A satellite receiver sits on a drone's sloping tail cone and has to stand level.
- Receiver: flat base 48 across, 16 high, 40 g, stuck down. Its base lies 85 above the fuselage axis.
- Under its centre the skin is 77 above the axis and rises forward by 0.26 mm per mm; across, it falls by about 1 mm at 20 from the centre.
- The receiver's cable drops through a 6 mm hole in the skin, on the receiver's centre line.
- Load: about 1 N in a 3 g landing, and careless hands when the aircraft is carried.
- Sun and rain. One per aircraft, 120 a year.

What's needed is a wedge with a level top and an underside that follows a doubly curved skin. Printed in PA12, that underside costs nothing extra; milling it would take a fixture for a piece of a few grams.

I make it a ring, 40 outside and 32 inside. The 4 mm wall gives about 450 mm² of glue area at the top, ample for 40 g, and the open middle lets the cable drop straight to its hole. The underside stands 0.18 off the skin for the bond line. Because of the slope the ring is about 13 mm high at the rear and under 3 at the front.

The receiver overhangs by 4 mm all round, so at the sides and the rear rain drips off outside the glue joint. At the front its rim is under 2 mm above the skin; water bridges that gap, and what runs down the cone meets the ring there too. So the glue above and below the ring must run all round without a break, because the cable hole lies inside it. The ring is painted against the sun.

The model, in FreeCAD:

```python
"""Puck seat."""

import math
import FreeCAD as App
import Part
from FreeCAD import Vector

RIM = 0.09  # half of the bond line between two half skins
BOND = 0.18  # bond line between the skin and the ring that stands on it
LEAN = 0.04  # draft of a full section at its rim
HULL_ROWS = (  # x, half width, height, depth, fullness above, fullness below
    (-520, 43, 46, 43, 2.2, 2.2), (-450, 63, 62, 57, 2.4, 2.6), (-350, 87, 88, 77, 2.6, 3.0), (-250, 106, 115, 94, 2.7, 3.1),
    (-150, 121, 135, 103, 2.8, 3.2), (50, 136, 151, 106, 2.8, 3.3), (230, 139, 158, 102, 2.8, 3.3), (380, 131, 154, 97, 2.8, 3.3),
    (520, 110, 135, 86, 2.6, 3.1), (650, 76, 98, 63, 2.3, 2.6), (740, 43, 53, 37, 2.1, 2.2), (770, 26, 30, 24, 2, 2), (790, 12, 12, 12, 2, 2))
PUCK_X = -392
PUCK_Z = 85
PUCK_SEAT_D = 40


def blend(rows, x):
    """The row at x, on curves that never overshoot the given rows and run on straight past the ends."""
    rates = [[(v - u) / (b[0] - a[0]) for u, v in zip(a, b)] for a, b in zip(rows, rows[1:])]
    slopes = [rates[0], *([2 * p * q / (p + q) if p * q > 0 else 0 for p, q in zip(a, b)] for a, b in zip(rates, rates[1:])), rates[-1]]
    k = min(max(sum(row[0] <= x for row in rows) - 1, 0), len(rows) - 2)
    step = rows[k + 1][0] - rows[k][0]
    t = (x - rows[k][0]) / step
    if not 0 <= t <= 1:
        return [u + rate * t * step for u, rate in zip(rows[k], rates[k])]
    return [(1 + 2 * t) * (1 - t) ** 2 * a + t * (1 - t) ** 2 * step * p + t * t * (3 - 2 * t) * b + t * t * (t - 1) * step * q
            for a, b, p, q in zip(rows[k], rows[k + 1], slopes[k], slopes[k + 1])]


def sounding(rows, x, y, z):
    """How deep a point lies under the body's surface, and the way out."""
    def level(x, y, rise):
        _, half, above, below, full_above, full_below = blend(rows, x)
        high, n = (above, full_above) if z >= 0 else (below, full_below)
        return ((abs(y) / (half - LEAN * (n - 2) * min(rise, high))) ** n + (rise / high) ** n) ** (1 / n)

    e, rise = 0.01, abs(z)
    here = level(x, y, rise)
    out = ((level(x + e, y, rise) - level(x - e, y, rise)) / 2, (level(x, y + e, rise) - level(x, y - e, rise)) / 2, math.copysign(level(x, y, rise + e) - here, z))
    size = math.hypot(*out)
    return (1 - here) * e / size, tuple(v / size for v in out)


def reach(rows, start, way, inset=0):
    """Where a ray from inside the body comes to inset under its surface."""
    near, far = 0, 200 / math.hypot(*way)
    for _ in range(19):
        middle = (near + far) / 2
        point = tuple(s + w * middle for s, w in zip(start, way))
        near, far = (middle, far) if sounding(rows, *point)[0] > inset else (near, middle)
    return point


def arch(rows, x, side, inset=0, count=12):
    """Points (y, z) of the half section above (side 1) or below (-1), from left to right."""
    row = blend(rows, x)
    turns = [k * math.pi / 2 / count for k in range(count + 1)]
    left = [reach(rows, (x, 0, side * RIM), (0, row[1] * math.cos(t), side * row[2 if side > 0 else 3] * math.sin(t)), inset)[1:] for t in turns]
    return left + [(-y, z) for y, z in left[-2::-1]]


def curve(points):
    spline = Part.BSplineCurve()
    spline.interpolate(Points=points, Parameters=[float(k) for k in range(len(points))])
    return spline.toShape()


def half_wire(points):
    """A half section through 3D points, closed along its rim."""
    return Part.Wire([curve(points), Part.LineSegment(points[-1], points[0]).toShape()])


def stations(rows, x0, x1):
    """Places for the sections of a loft; they stand closer where the shape changes fast."""
    fine = [blend(rows, x0 + (x1 - x0) * k / 800) for k in range(801)]
    run = [0]
    for a, b in zip(fine, fine[1:]):
        run.append(run[-1] + math.hypot(b[0] - a[0], 3 * (b[1] - a[1]), 3 * (b[2] - a[2])))
    count = max(round(run[-1] / (14 + max(row[1] for row in rows) / 8)), 6)
    places = []
    for k in range(count):
        mark = run[-1] * k / count
        n = sum(r <= mark for r in run) - 1
        places.append(x0 + (x1 - x0) * (n + (mark - run[n]) / (run[n + 1] - run[n])) / 800)
    return [*places, x1]


def half_body(rows, side, x0, x1, inset=0):
    """The upper or lower half of a solid body from x0 to x1."""
    wires = [half_wire([Vector(x, y, z) for y, z in arch(rows, x, side, inset)]) for x in stations(rows, x0, x1)]
    return Part.makeLoft(wires, True, False, False, 8)


base = Vector(PUCK_X, 0, PUCK_Z - 24)
seat = Part.makeCylinder(PUCK_SEAT_D / 2, 24, base)
seat = seat.cut(Part.makeCylinder(PUCK_SEAT_D / 2 - 4, 24, base))
seat = seat.cut(half_body(HULL_ROWS, 1, PUCK_X - PUCK_SEAT_D, PUCK_X + PUCK_SEAT_D, -BOND))

result = seat
Part.show(result)
```
